- Thumb cap for the small joystick that steers a handheld camera stabiliser.
- Datum: the stick's pivot, with z along the upright stick.
- Stick: 2.1 mm round, top at z = 7.5, tilts 15° to every side.
- Joystick case: top at z = 2.5.
- Panel round the stick: face at z = 6. Its round opening is 11 mm across at the face and narrows to 8.7 mm at z = 3.5.
- The cap must clear case and panel at full tilt.
- It must stay on under thumb pushes of a few newtons, yet come off for service.
- Skin, sweat and dust; no rain.
- Needed: 20,000 a year.

A thumb needs a soft surface that does not slip, and the cap should hold without glue. I mould it in TPE. Its bore is 1.8 mm for the 2.1 mm stick, so it stretches by 0.3 mm and grips over 3 mm of length.

The neck is only 4 to 4.4 mm across. At 15° it leans well inside the 11 mm opening. Above the panel it flares to a 10.4 mm rim, which gives the thumb an area far larger than the stick.

The rim's lower edge lies 9.7 mm above the pivot. At full tilt it drops to 9.7 × cos 15° − 5.2 × sin 15° = 8.0 mm, which leaves 2 mm over the panel's face.

The top is dished by 0.5 mm so that the thumb finds the centre. The mould parts at the rim, the widest line, so neither half has an undercut.

The part in CadQuery (millimetres):

```python
"""Stick cap. z runs up along the stick; z = 0 lies 3.5 mm above the stick's pivot."""

import cadquery as cq

STICK_RIM = (5.2, 6.2)
STICK_D = 2.1
STICK_TOP = 4

bore = (STICK_D - 0.3) / 2  # stretched over the stick
cap = (
    cq.Workplane("XZ")
    .polyline([(bore, 1), (2, 1), (2.2, 4.4), STICK_RIM, (5.1, 7.2), (3.6, 7.2), (0, 6.7), (0, STICK_TOP), (bore, STICK_TOP)])
    .close()
    .revolve(360, (0, 0), (0, 1))
    .faces(">Z")
    .edges(cq.selectors.RadiusNthSelector(-1))
    .fillet(0.4)
)

result = cap
```
